Each front leg of a 60 kg drone needs a joint to the underside of the frame. The same part must fit left and right.

- Datum: the middle of four M5 screws that come down through the frame, 30 mm apart along the leg's direction of lean and 35 mm across it. They reach 11 mm below the frame's flat underside, which ends 22.6 mm outboard of the datum.
- The leg is an aluminium tube, 25 mm outside, 1.5 mm wall. Its axis meets the underside 11 mm inboard of the datum and leans outward by 28 degrees from vertical.
- Hard landing: 370 N upward at the skid, 395 mm below the frame and 210 mm outboard of where the axis meets it.
- The leg must not pull out or turn, in rain, spray and vibration.
- Mass matters.
- Needed: 160 a year.

The leg acts as a lever on the screws, so the flange must reach past them outboard. It ends 12 mm beyond the outer pair, but the frame's underside ends at 7.6 mm, so the flange's last 4.4 mm bear on nothing and it tips about the frame's edge. The landing force acts 176 mm further out and makes 65 N m about that edge, or about 0.8 kN in each inner screw. M5 threads through the 10 mm flange hold that easily. The overhang is only weight: the flange should end at the frame's edge, which saves nearly 4 g and leaves the forces as they are.

The leg stands in a blind seat, 25.2 mm wide and 51 mm deep, so a landing pushes on a floor and not only on glue. The 0.2 mm is for adhesive. A 4.1 mm hole in each side takes a blind rivet as a second hold.

The boss is 30 mm wide, which leaves 2.4 mm round the seat. Below its root it is milled octagonal, to take off the corners. The flange is 46 mm wide round the screws and 30 mm at its two ends. The shape is symmetrical across the leg, so one part fits both sides. Milling from 6061-T6 block gives the angled seat without a casting pattern.

CAD program (FreeCAD, mm):

```python
"""Nose leg socket. x runs outboard, and z up from the frame's underside; the datum, the middle of the four screws, lies at x = -117."""

import math
import FreeCAD as App
import Part
from FreeCAD import Vector

SPLAY = 41  # of each arm, from the cross axis
PIN_AT = (237, -262)
PIN_OFFSET = 30  # from the arm's axis toward the side that it folds to
STUB_Y, STUB_W, STUB_END = 11, 46, -140
STUB_BOLTS = [(x, STUB_Y + y) for x in (-102, -132) for y in (-17.5, 17.5)]
RIVET_HOLE, RIVET_GRIP = 4.1, 4  # blind rivets 4 x 8 hold every round tube in its socket
DOWN = Vector(0, 0, -1)


def sin(degrees):
    return math.sin(math.radians(degrees))


def cos(degrees):
    return math.cos(math.radians(degrees))


def tan(degrees):
    return math.tan(math.radians(degrees))


def both_sides(half):
    """The corners of a right half, then those of its mirror image."""
    return half + [(-x, y) for x, y in reversed(half)]


def prism(points, along):
    """A closed outline, extruded."""
    return Part.Face(Part.makePolygon(points + points[:1])).extrude(along)


LEG_D = 25
LEG_RAKE = 28
LEG_TOP_X = 128
LEG_FLANGE, LEG_BOSS, LEG_SOCKET_L, LEG_START, LEG_RIVET_AT = 10, 30, 60, 9, 42  # lengths along the leg count from the belly
LEG_FLAT, LEG_OCTAGON_FROM, LEG_EARS_TO = LEG_BOSS / 2 * tan(22.5), 29, STUB_BOLTS[0][0] + 8  # a socket is octagonal below its root, and its flange is wide only at the bolts
LEG_OCTAGON = both_sides([(LEG_FLAT, -LEG_BOSS / 2), (LEG_BOSS / 2, -LEG_FLAT), (LEG_BOSS / 2, LEG_FLAT), (LEG_FLAT, LEG_BOSS / 2)])

# Where the leg meets the belly, along its hinge stub.
leg_station = (LEG_TOP_X - PIN_AT[0] + (PIN_OFFSET - STUB_Y) * sin(SPLAY)) / cos(SPLAY)
# In a socket's frame: z down the leg, y across it.
leg_axis = App.Placement(Vector(leg_station, 0, 0), App.Rotation(Vector(0, 1, 0), 180 - LEG_RAKE))

half, back, front = LEG_BOSS / 2, min(STUB_END, leg_station - 17), max(LEG_EARS_TO, leg_station + 28)


def side(u, s):
    return leg_axis.multVec(Vector(u, -half, s))


def under(u):
    return Vector(leg_station + u / cos(LEG_RAKE) + LEG_FLANGE * tan(LEG_RAKE), -half, -LEG_FLANGE)


socket = prism([
    Vector(back, -half, 0),
    Vector(back, -half, -LEG_FLANGE),
    under(-half),
    side(half, LEG_SOCKET_L),
    side(-half, LEG_SOCKET_L),
    under(half),
    Vector(front + 4, -half, -LEG_FLANGE),
    Vector(front + 4, -half, 0),
], Vector(0, LEG_BOSS, 0))
roots = [under(u) + Vector(0, half, 0) for u in (-half, half)]
socket = socket.makeFillet(5.5, [e for e in socket.Edges if any((e.CenterOfMass - r).Length < 0.01 for r in roots)])

ears = Part.makeBox(LEG_EARS_TO - STUB_END, STUB_W, LEG_FLANGE, Vector(STUB_END, -STUB_W / 2, -LEG_FLANGE))
socket = socket.fuse(ears).removeSplitter()

width = LEG_BOSS + 1
octagon = prism([Vector(x, y, LEG_OCTAGON_FROM) for x, y in LEG_OCTAGON], Vector(0, 0, LEG_SOCKET_L))
around = Part.makeBox(width, width, LEG_SOCKET_L, Vector(-width / 2, -width / 2, LEG_OCTAGON_FROM)).cut(octagon)
socket = socket.cut(around.transformed(leg_axis.toMatrix()))

# The leg is glued in, and stands on its floor.
holes = [Part.makeCylinder((LEG_D + 0.2) / 2, LEG_SOCKET_L - LEG_START, leg_axis.multVec(Vector(0, 0, LEG_SOCKET_L)), leg_axis.Rotation.multVec(DOWN))]
for x, y in STUB_BOLTS:
    holes.append(Part.makeCylinder(5 / 2, LEG_FLANGE, Vector(x, y - STUB_Y, 0), DOWN))
# Both walls of a round socket
for way in (1, -1):
    holes.append(Part.makeCylinder(RIVET_HOLE / 2, RIVET_GRIP + 1, leg_axis.multVec(Vector(0, way * half, LEG_RIVET_AT)), Vector(0, -way, 0)))

result = socket.cut(holes)
Part.show(result)
```
